Behind a spray gun's trigger, this part guides the needle's collar, carries the paint-flow knob and keeps compressed air off both. Distances run forward from the face of the body's rear boss.

- Body: M12 × 1 female thread, 8.5 mm deep; 11 mm bore to 32 mm; 10.5 mm reamed bore out to the trigger gap at 36.5 mm.
- Air enters the 11 mm bore from below, between 8 and 15 mm, through a 5 mm drilling, and leaves above, between 24 and 31 mm. It is at 2.5 bar in use, and 12 bar at most.
- Collar: 6.94 mm in diameter. Its rear end lies at 24.3 mm and moves back 3.5 mm. A 6 mm spring follows it.
- Knob: M9 × 0.75 male thread reaching 1 mm forward, and 4.5 mm when screwed in. Its grip comes to 11 mm behind the face. It pushes rearward with up to 265 N.
- The trigger sweeps beyond 50 mm.
- 20,000 a year.

Air has to cross the bore without reaching the sliding collar, so the bush is a sleeve with a waist. At 8.5 mm in the 11 mm bore, the waist leaves a 38 mm² ring for the air, about twice the area of the 5 mm drilling, and a 0.75 mm wall.

In front, a groove for an O-ring of 1 mm cord seals in the reamed bore with 20% squeeze. At the rear the M12 × 1 thread is set in sealant and takes the knob's 265 N.

The 7 mm bore runs on through a 10 mm nose into the trigger gap, to 41.5 mm, so the collar has about 17 mm of guidance at rest. The rear is opened and tapped M9 × 0.75 for the knob.

Free-cutting brass suits the fine threads and the sliding collar. The bush is turned from bar and plated, and its 16 mm head has two spanner flats, 14 mm across.

The model, in CadQuery:

```python
"""Guide bush. z = 0 is the face of the body's rear boss, and z runs rearward: distances forward of the face are negative."""

import math
import cadquery as cq


def cone(d, angle=118):
    """The length of a point of that angle."""
    return d / 2 / math.tan(math.radians(angle / 2))


FINE = 0.75  # pitch of the knob's thread
PLAY = 0.06
CORD_GROOVE = 1.4
CORD_DEPTH = 0.8
BUSH_D = 10.5
COLLAR_BORE = 7
BUSH_HEAD = 16
BUSH_FLATS = 14
BUSH_OUTLINE = [(9.4, -41.5), (10, -41.2), (10, -36.3), (BUSH_D - PLAY, -35.8), (BUSH_D - PLAY, -7.8), (12, -7), (12, 0), (BUSH_HEAD - 0.6, 0), (BUSH_HEAD, 0.3), (BUSH_HEAD, 4.4), (BUSH_HEAD - 1.2, 5)]
BUSH_SEAL = (BUSH_D - 2 * CORD_DEPTH, -34.3, -34.3 + CORD_GROOVE)
BUSH_GROOVES = [BUSH_SEAL, (8.5, -31.5, -7.8), (10.7, -1.5, 0)]  # diameter, start, end
TAP_DRILL = 9 - FINE
DRILL_DEPTH = 12


def revolved(outline, grooves=()):
    """A turned blank from its (diameter, z) corners, less its grooves."""
    points = [(0, outline[0][1]), *[(d / 2, z) for d, z in outline], (0, outline[-1][1])]
    blank = cq.Workplane("XZ").polyline(points).close().revolve(360, (0, 0, 0), (0, 1, 0))
    for d, start, end in grooves:
        ring = cq.Workplane("XY", origin=(0, 0, start)).circle(20).circle(d / 2).extrude(end - start)
        blank = blank.cut(ring)
    return blank


top = BUSH_OUTLINE[-1][1]
drill_point = cq.Solid.makeCone(
    TAP_DRILL / 2, 0, cone(TAP_DRILL), cq.Vector(0, 0, top - DRILL_DEPTH), cq.Vector(0, 0, -1)
)

bush = (
    revolved(BUSH_OUTLINE, BUSH_GROOVES)
    .intersect(cq.Workplane("XY").box(BUSH_FLATS, 20, 100))
    .faces(">Z").workplane().hole(COLLAR_BORE)
    .faces(">Z").workplane().cskHole(TAP_DRILL, 9.3, 90, depth=DRILL_DEPTH)
    .faces(">Z").workplane().hole(9, 10.7)
    .cut(cq.Workplane(obj=drill_point))
)

result = bush
```
